The back cover of a radio-controlled figure has to come off for the battery, so it needs four fixing points inside the torso. One design must serve all four; that makes 200 a year.

Each point grows from a 3 mm plywood wall, through a slot of 8 × 6 mm, cut 0.1 mm larger each way. The slot's long side runs along the wall, and its 6 mm ends flush with the cover's inner face. Take the wall's inner face and the slot's centre line as datum. The cover is 3 mm thick, and its screw sits 7 mm from the wall, on the centre line. The screw is a 2.9 × 9.5 mm tapping screw, driven square to the cover.

At two of the points, foam padding begins 8 mm to one side of the centre line, and a plywood plate on the wall 8.5 mm to the other. At the other two, a plywood bar stands 6.5 mm in from the cover's inner face. The cover weighs some 25 g and keeps in some 130 g of battery and radio gear. Landings reach 20 g, so if the figure comes down on its back the cover pulls with about 30 N. The gear lies beyond the two points by the foam, so these take it all, about 17 N each. The screws are undone often.

The load is at most about 17 N a lug, which is little for a screw in plywood; what matters is a thread that survives repeated use. I use 6 mm plywood, laser-cut, which fills the slot's depth. Behind the 3 mm cover the screw has 6.5 mm left, so its tip comes 0.5 mm through and, at two of the points, just touches the bar; a screw at the long end of its tolerance only pricks it. The point tapers over some 2.5 mm, which leaves about 4 mm of full thread in the wood, ample for the load.

The body is 16 mm wide, which brings its edge exactly to the foam, and reaches 15 mm from the wall. The 2 mm pilot hole at 7 mm therefore has 7 mm of wood on either side and as much beyond it, enough to keep the plies from splitting. The hole is drilled in a jig, because the thread depends on its size.

A tab 7.9 mm wide goes through the 3 mm wall and is glued there, while the shoulders beside it bear on the wall and keep the lug square. The two free corners are rounded to 5 mm, so leads and fingers don't catch. The outline is symmetrical, so a lug fits any of the four places.

The model, in CadQuery:

```python
"""Cover lug."""

import cadquery as cq

PLY = 3
THICK_PLY = 6
PLAY = 0.1  # on each finger, tab and slot; the thicknesses above are set to each batch of sheet
LUG_W, LUG_REACH, LUG_TAB, LUG_HOLE = 16, 15, 8, 7
PILOT = 2  # for the tapping screws

tab = cq.Workplane("XY").box(
    2 * PLY, LUG_TAB - PLAY, THICK_PLY, centered=(True, True, False)
)

lug = (
    cq.Workplane("XY")
    .box(LUG_REACH, LUG_W, THICK_PLY, centered=(False, True, False))
    .edges("|Z and >X")
    .fillet(5)
    .union(tab)
    .faces(">Z")
    .workplane(origin=(LUG_HOLE, 0, 0))
    .hole(PILOT)
)

result = lug
```
